Our right-angle gearbox has a bore on its inboard side that the standard robot doesn't use. Teams who rebuild the drive may run a 3/8 in hexagon shaft through it, corners rounded to 10.7 mm, so it needs a guide. A key and a screw head of 7.9 mm must also pass through.

Measure from the wall's inner face, z pointing into the box. The bore is 21.02 mm through a 6.35 mm wall. M3 threads lie 14 mm above and below its centre. Fix the piece from inside, with nothing coming out on the other side.

A bevel gear slides in from either side, its axis horizontal at z = 19.05. Its tips reach 14.15 mm radius at 12.3 mm from the bore's centre plane, narrowing to 9.3 mm radius at 8.1 mm. The box is 38.1 mm high. Loads are light and speeds up to 345 rpm. 4,000 a year.

A lightly loaded guide at 4,000 a year suits moulded acetal, which runs on a metal shaft without care. The bore is 10.9 mm, for the shaft's rounded corners and the screw head.

The gear decides the flange. At its full radius it comes within 4.9 mm of the wall, and my flange is 6 mm thick. So I make the flange narrow, 21.4 mm, which ends 10.7 mm from the centre plane, before the gear's widest part at 12.3. The edges are chamfered as well. Upright it can be 36.6 mm long and take both screws.

I take button-head screws, whose heads sit 4.2 mm above the wall in recesses open at the flange's ends. Of each 10 mm screw, 5.8 mm enters the 6.35 mm wall.

Solid, the piece would be thick and sink as it cools. A ring groove around the bore, 10.15 mm deep, and four pockets from the wall side core it out, leaving 2.2 mm floors. Walls have 1 degree of draft.

The part in FreeCAD (millimetres):

```python
"""Housing bush. z = 0 lies on the housing's inner wall, and X points up in the gearbox; the flange is narrow and chamfered so that the bevel gear passes it."""

import FreeCAD as App
import Part
from FreeCAD import Vector
from math import cos, radians, sin, tan

INCH = 25.4
GRID = INCH / 2
LEAD_IN = 0.4
DRAFT, MOULD_FILLET = 1.0, 0.6
M3_CLEAR = 3.4
M3_COUNTERBORE = 6.4
BUSH_BORE = 10.9  # 0.430 in
BOX_WALL = INCH / 4
BOX_SEAT = 21.02
FACE_CIRCLE = 28.0  # between the two M3 screws
BLANK_W, BLANK_H, BLANK_T, BLANK_CORNER, BLANK_SEAT = 21.4, 36.6, 6.0, 4.0, 4.2  # flange of the housing bush
BLANK_GROOVE, BLANK_POCKET, BLANK_POCKETS, BLANK_FLOOR = (7.1, 9.0), (8.2, 4.0), (25.4, 14.0), 2.2  # coring


def lean(height):
    """What draft takes off a wall over this height."""
    return height * tan(radians(DRAFT))


def flange_outline(inset, z):
    """Rounded outline of the flange, moved inwards by inset."""
    x, y = BLANK_H / 2 - BLANK_CORNER, BLANK_W / 2 - BLANK_CORNER
    radius = BLANK_CORNER - inset
    corners = [(x, y, 0), (-x, y, 90), (-x, -y, 180), (x, -y, 270)]
    arcs = []
    for cx, cy, start in corners:
        arcs.append([Vector(cx + radius * cos(radians(start + turn)), cy + radius * sin(radians(start + turn)), z)
                     for turn in (0, 45, 90)])
    edges = []
    for i, arc in enumerate(arcs):
        edges.append(Part.Arc(*arc).toShape())
        edges.append(Part.LineSegment(arc[2], arcs[(i + 1) % 4][0]).toShape())
    return Part.Wire(edges)


def slot_outline(x, y, z, spacing, radius):
    """Slot along X; spacing lies between the centres of its ends."""
    left, right = x - spacing / 2, x + spacing / 2
    a, b = Vector(left, y - radius, z), Vector(right, y - radius, z)
    c, d = Vector(right, y + radius, z), Vector(left, y + radius, z)
    return Part.Wire([
        Part.LineSegment(a, b).toShape(),
        Part.Arc(b, Vector(right + radius, y, z), c).toShape(),
        Part.LineSegment(c, d).toShape(),
        Part.Arc(d, Vector(left - radius, y, z), a).toShape(),
    ])


def revolved(*points):
    """Half section (radius, z), revolved about Z."""
    corners = [Vector(x, 0, z) for x, z in points]
    half = Part.Face(Part.makePolygon(corners + corners[:1]))
    return half.revolve(Vector(0, 0, 0), Vector(0, 0, 1), 360)


r, bore = BOX_SEAT / 2 - 0.05, BUSH_BORE / 2

# flange, with its top edge chamfered
chamfer = 2 * LEAD_IN
chamfer_z = BLANK_T - chamfer * cos(radians(DRAFT))
flange = Part.makeLoft([
    flange_outline(0, 0),
    flange_outline(lean(chamfer_z), chamfer_z),
    flange_outline(lean(BLANK_T) + chamfer, BLANK_T),
], True, True)

spigot = revolved((0, 0), (r, 0), (r - lean(BOX_WALL), LEAD_IN - BOX_WALL), (r - LEAD_IN, -BOX_WALL), (0, -BOX_WALL))
bush = flange.fuse(spigot).removeSplitter()

cuts = [Part.makeCone(bore, bore + lean(BOX_WALL + BLANK_T), BOX_WALL + BLANK_T, Vector(0, 0, -BOX_WALL))]

# screw seats, open at the ends of the flange
seat_radius = (M3_COUNTERBORE - 0.4) / 2
for side in (-1, 1):
    x = side * (FACE_CIRCLE + GRID) / 2
    cuts.append(Part.makeLoft([
        slot_outline(x, 0, BLANK_SEAT, GRID, seat_radius),
        slot_outline(x, 0, BLANK_SEAT + BLANK_T, GRID, seat_radius + lean(BLANK_T)),
    ], True, True))
    cuts.append(Part.makeCylinder(M3_CLEAR / 2, BOX_WALL + BLANK_T, Vector(side * FACE_CIRCLE / 2, 0, -BOX_WALL)))

# ring groove
depth = BLANK_T + BOX_WALL - BLANK_FLOOR
inner, outer = BLANK_GROOVE
groove = revolved((inner, BLANK_T), (inner + lean(depth), BLANK_T - depth),
                  (outer - lean(depth), BLANK_T - depth), (outer, BLANK_T))
floor_edges = [e for e in groove.Edges
               if isinstance(e.Curve, Part.Circle) and abs(e.CenterOfMass.z - (BLANK_T - depth)) < 0.01]
cuts.append(groove.makeFillet(MOULD_FILLET, floor_edges))

# pockets in the underside of the flange
length, width = BLANK_POCKET
pocket_depth = BLANK_T - BLANK_FLOOR
for x in (-BLANK_POCKETS[0] / 2, BLANK_POCKETS[0] / 2):
    for y in (-BLANK_POCKETS[1] / 2, BLANK_POCKETS[1] / 2):
        cuts.append(Part.makeLoft([
            slot_outline(x, y, 0, length - width, width / 2),
            slot_outline(x, y, pocket_depth, length - width, width / 2 - lean(pocket_depth)),
        ], True, True))

for tool in cuts:
    bush = bush.cut(tool)

result = bush.removeSplitter()
Part.show(result)
```
